- A toy drone holds its height by an air pressure sensor under its flight board. This part keeps the rotors' gusts off the sensor while slow changes of pressure still get through.
- Datum: a flat, round seat 10 mm across, below the board.
- On the seat: a central spigot, 3.8 mm at its foot, tapering, 0.6 mm high.
- Board: its underside is 2.25 mm above the seat. The sensor hangs from it on the same axis, within the spigot's outline.
- The board floats on soft mounts, so this part may push on it only lightly.
- The board must lift off for repair without tearing anything.
- 100,000 a year, set in place by hand.

Gusts must be slowed but air must pass, which is what open-cell foam does. A closed wall would cut the sensor off from the pressure that it measures.

The part is a plain ring. Its 4 mm hole drops over the 3.8 mm spigot, which centres it round the sensor without glue. Its 10 mm outside uses the whole seat, so air has 3 mm of foam to cross.

It is cut from 3 mm sheet. In the 2.25 mm gap that is a squeeze of a quarter: enough to close the joint above and below, and light enough to leave the board floating. Since nothing is glued, the board lifts straight off.

A flat ring of one thickness needs only a die with two round blades. How steadily the craft then holds its height is to be tested in flight.

CAD program (OpenSCAD, mm):

```openscad
// Barometer foam. An open-cell ring round the barometer that keeps the rotors' wash off its port

$fn = 96;

FOAM_D = 10;
FOAM_HOLE_D = 4;
FOAM_T = 3;

module foam() {
    linear_extrude(FOAM_T)
        difference() {
            circle(d = FOAM_D);
            circle(d = FOAM_HOLE_D);
        }
}

foam();
```
